Inside the idler of a tracked chassis, two ball bearings are pressed against the ends of a shoulder in the hub. Their inner rings need a distance piece, so that the axle nuts clamp the rings and don't load the balls.

- The shoulder is 52 mm long, with a 33 mm bore.
- Inner rings: 17 mm bore, 24.4 mm outside. Seals and outer rings must not be touched.
- The axle is 17 mm in diameter with a 0.5 mm chamfer. It is pushed in from one end after both bearings are fitted, when the piece can no longer be reached.
- Clamp force: 17 kN.
- The bearings are sealed; the space between them stays dry.
- 200 a year.

The length decides whether the bearings live. If it were shorter than the shoulder, the nuts would press through the balls, so it must be as long as its own hub's shoulder, or up to 0.05 mm longer. Both are nominally 52 mm, but the shoulder varies too: measure it, face the piece to suit and keep the two together.

The second worry is that a plain sleeve would drop in the 33 mm bore and block the axle. I leave a 32 mm collar, 20 mm long, in the middle, so the piece can fall only 0.5 mm. Its bore is 17.3 mm, so at most 0.35 mm of its edge stands in the axle's way, and the 0.5 mm chamfers on both ride over that.

The 16 mm noses at each end are 24 mm across and bear on the inner rings only. Less the chamfers, their faces have 152 mm², so clamping gives about 110 MPa. S235 bar, turned, drilled and faced to length, is enough.

The part in CadQuery (millimetres):

```python
"""Idler spacer."""

import cadquery as cq

idler_hub = 39
bearing_width = 12
seat_recess = 1
spacer_d = 24
spacer_bore = 17.3
spacer_collar_d = 32
idler_spacer_nose = 16
lead_in = 0.5
idler_stack = idler_hub - seat_recess
idler_spacer = 2 * (idler_stack - bearing_width)


def boss_profile(half, outside, nose_length):
    """Its noses bear on the bearings' inner rings only."""
    bore, nose, body, step = spacer_bore / 2, spacer_d / 2, outside / 2, half - nose_length
    end = [
        (body, step - lead_in),
        (body - lead_in, step),
        (nose, step),
        (nose, half - lead_in),
        (nose - lead_in, half),
        (bore + lead_in, half),
        (bore, half - lead_in),
    ]
    return end + [(r, -z) for r, z in reversed(end)]


length = idler_spacer
nose = idler_spacer_nose

result = (
    cq.Workplane("XZ")
    .polyline(boss_profile(length / 2, spacer_collar_d, nose))
    .close()
    .revolve(360, (0, 0), (0, 1))
)
```
